An emergency stop button has to stand upright on top of a controller case, facing the rear of the machine, where someone running up can hit it.

Measure from the button's mounting face and from the case's top. The button needs a 22.3 mm hole. Its mushroom head is 40 mm in diameter in front. Behind the panel are a ring nut 29 mm across and a contact block 29.5 mm high on the same axis, reaching back 47 mm. The case has two M3 threads in line under the button's axis, 15 and 28 mm behind the mounting face; the screw heads are 2.4 mm high.

Take 200 N for a hard blow on the head. Outdoors, rain and mud. Only 60 a year.

The bracket is an angle: an upright plate for the button and a foot for the two screws. It is laser-cut from 3 mm S235, folded once and zinc plated, with no tooling.

The button's axis is 24 mm above the case. The 40 mm head then clears the case by 4 mm, and the contact block passes almost 4 mm over the screw heads in the foot. Any higher would only lengthen the lever.

A 200 N blow gives 200 × 24 = 4.8 N m at the bend. At 36 mm wide the section is 36 × 3² / 6 = 54 mm³, so 89 MPa. In 2 mm sheet it would be 200 MPa, close to yield.

The foot runs 34 mm back, under the contact block, so a blow presses its far end down on the case instead of levering on the screws alone. Round the hole, 6.85 mm of metal is left at the sides and the top. The upper corners are rounded to 14 mm, since people reach for this in a hurry.

The model, in CadQuery:

```python
"""Button bracket."""

import cadquery as cq

THIN = 3
SKIN = 1.5
M3_CLEAR = 3.4
BUTTON_UP = 24
BUTTON_HOLE = 22.3
BRACKET_W, BRACKET_H, BRACKET_FOOT, BRACKET_SCREWS = 36, 42, 34, (15, 28)

BUTTON_BRACKET = (BRACKET_W, BRACKET_H, 14, BRACKET_FOOT, [(0, BUTTON_UP, BUTTON_HOLE)], [(0, out, M3_CLEAR) for out in BRACKET_SCREWS], THIN)


def make_footed_plate(width, height, corner, foot, holes, foot_holes, thickness=SKIN):
    """The plate lies on z = 0; its foot stands on y = 0 and points along z, bent at a radius of one thickness."""
    plate = (
        cq.Workplane("YZ")
        .moveTo(height, 0)
        .lineTo(2 * thickness, 0)
        .tangentArcPoint((0, 2 * thickness), relative=False)
        .lineTo(0, foot)
        .lineTo(thickness, foot)
        .lineTo(thickness, 2 * thickness)
        .tangentArcPoint((2 * thickness, thickness), relative=False)
        .lineTo(height, thickness)
        .close()
        .extrude(width / 2, both=True)
        .edges("|Z and >Y")
        .fillet(corner)
    )
    for x, y, d in holes:
        plate = plate.cut(cq.Workplane("XY").center(x, y).circle(d / 2).extrude(thickness))
    for x, z, d in foot_holes:
        plate = plate.cut(cq.Workplane("XZ").center(x, z).circle(d / 2).extrude(-thickness))
    return plate


result = make_footed_plate(*BUTTON_BRACKET)
```
